Each side of a prosthetic knee's oil chamber needs a closure that also carries the knee shaft.

Zero is the housing's sealing face, positive outward. The housing has a 48 H6 bore to 3.5 mm, then M50 x 1 from 4.4 to 7.9 mm. The chamber is 46.5 mm across. Its lower part is a solid divider with open oil grooves, which your face must keep shut. Pressure reaches 34 MPa on about 700 mm², or 24 kN outward.

The shaft is 16 mm. It needs a bought bush, 16 x 18 x 6, and inboard of that a seal, 16 x 19 x 2, with a 0.7 mm ring in front of it and a wave washer, 0.1 mm thick and 0.7 mm high when free, between the two. The joint to the housing takes a 45.5 x 1.5 O-ring with a 0.7 mm back-up ring.

Outside, a drive hub turns at 9.7 mm, with a 0.8 mm thrust washer, 25.6 x 22.1, between you and it. Inside that washer, a 19.5 x 1 O-ring wipes the hub and keeps water out. Two per knee, 6,000 a year. Fresh water outside.

This piece must seal 34 MPa and hold the shaft true, so the functional faces share one axis. I turn it from stainless 420, harden it, then grind face, pilot and bearing seat in one chucking.

The 47.98 h5 pilot centres it in the housing. Its groove, 45.6 mm across and 2.5 mm wide, holds the O-ring and back-up ring. The M50 x 1 thread, 3.5 mm long, carries the 24 kN.

The inner face is crowned: 0.04 mm proud beside the shaft, falling to nothing at 22.5 mm radius. Screwed home, it therefore presses on the divider first and keeps the oil grooves shut.

From inside, a 19 mm gland 3 mm deep takes ring, wave washer and seal; from outside, an 18 mm seat takes the bush. A 26 mm hub at 8.85 mm gives the thrust washer 0.05 mm of play. On it, a 19.6 mm spigot carries the wiper O-ring and ends at 9.5 mm, 0.2 mm short of the drive hub. Four blind holes on the outer face take a pin spanner, without opening a path for oil.

The model, in OpenSCAD:

```openscad
// Chamber cover. z = 0 is the rim of the face that closes the chamber; stock is what is left on it, on the pilot and in the bearing seat for grinding, and is 0 here, for the finished piece.

$fn = 180;
eps = 0.01;

LEAD = 0.4;  // lead-in chamfer
CHEEK_X = 21.2;
COVER_X = 19.4;
CHAMBER_HALF = 11.5;
JOURNAL_D = 16;
BEARING_D = 18;
BEARING_W = 6;
COVER_THREAD = 50;
COVER_PILOT = 47.98;
COVER_THREAD_X = 15.9;
COVER_GROOVE = [45.6, 0.5, 3];  // root diameter, start, end
COVER_HUB_D = 26;
COVER_SPIGOT_D = 19.6;
SPIGOT_GAP = 0.2;
// each cover's face is crowned; screwed home, it presses on the divider with 7 kN and keeps the oil grooves shut
CROWN = 0.04;
CROWN_R = 22.5;
THRUST_T = 0.8;
THRUST_PLAY = 0.05;
GLAND_D = 19;
GLAND_L = 3;
COVER_PIN_R = 19;
COVER_PIN_HOLE = [4, 2.5];  // diameter, depth

JIG_POINT = tan(31);
COVER_HUB_X = CHEEK_X - THRUST_T - THRUST_PLAY;
BEARING_X = CHEEK_X - SPIGOT_GAP - BEARING_W;

stock = 0;

face = COVER_X - CHAMBER_HALF;
step = COVER_HUB_X - CHAMBER_HALF;
thread = COVER_THREAD_X - CHAMBER_HALF;
floor_z = BEARING_X - CHAMBER_HALF;
top = floor_z + BEARING_W;

r = COVER_THREAD / 2;
pilot = COVER_PILOT / 2 + stock;
hub = COVER_HUB_D / 2;
land = JOURNAL_D / 2 + 0.06;
seat = BEARING_D / 2 - stock;
spigot = COVER_SPIGOT_D / 2;
root = COVER_GROOVE[0] / 2;
start = COVER_GROOVE[1];
end = COVER_GROOVE[2];

// The room of a hole going down from z = 0, with a drill's point at the end.
module bore(d, depth, point = 0) {
    rotate_extrude()
        polygon([
            [0, eps], [d / 2, eps],
            [d / 2, -depth], [0, -depth - point * d / 2]
        ]);
}

module turned_cover() {
    rotate_extrude()
        polygon([
            // crowned face
            [GLAND_D / 2, -CROWN - stock],
            [CROWN_R, -stock],
            [pilot - 0.2 - 2 * stock, -stock],
            // pilot and its groove
            [pilot, 0.2 + stock],
            [pilot, start],
            [root, start],
            [root, end],
            [pilot, end],
            // thread
            [pilot, thread],
            [r - 0.5, thread],
            [r, thread + 0.5],
            [r, face - LEAD],
            [r - LEAD, face],
            // hub and spigot
            [hub, face],
            [hub, step],
            [spigot, step],
            [spigot, top],
            // bearing seat
            [seat + 0.2, top],
            [seat, top - 0.2],
            [seat, floor_z],
            // land and gland
            [land, floor_z],
            [land, GLAND_L],
            [GLAND_D / 2, GLAND_L]
        ]);
}

difference() {
    turned_cover();
    for (angle = [45 : 90 : 315])
        rotate([0, 0, angle])
            translate([COVER_PIN_R, 0, face])
                bore(COVER_PIN_HOLE[0], COVER_PIN_HOLE[1], point = JIG_POINT);
}
```
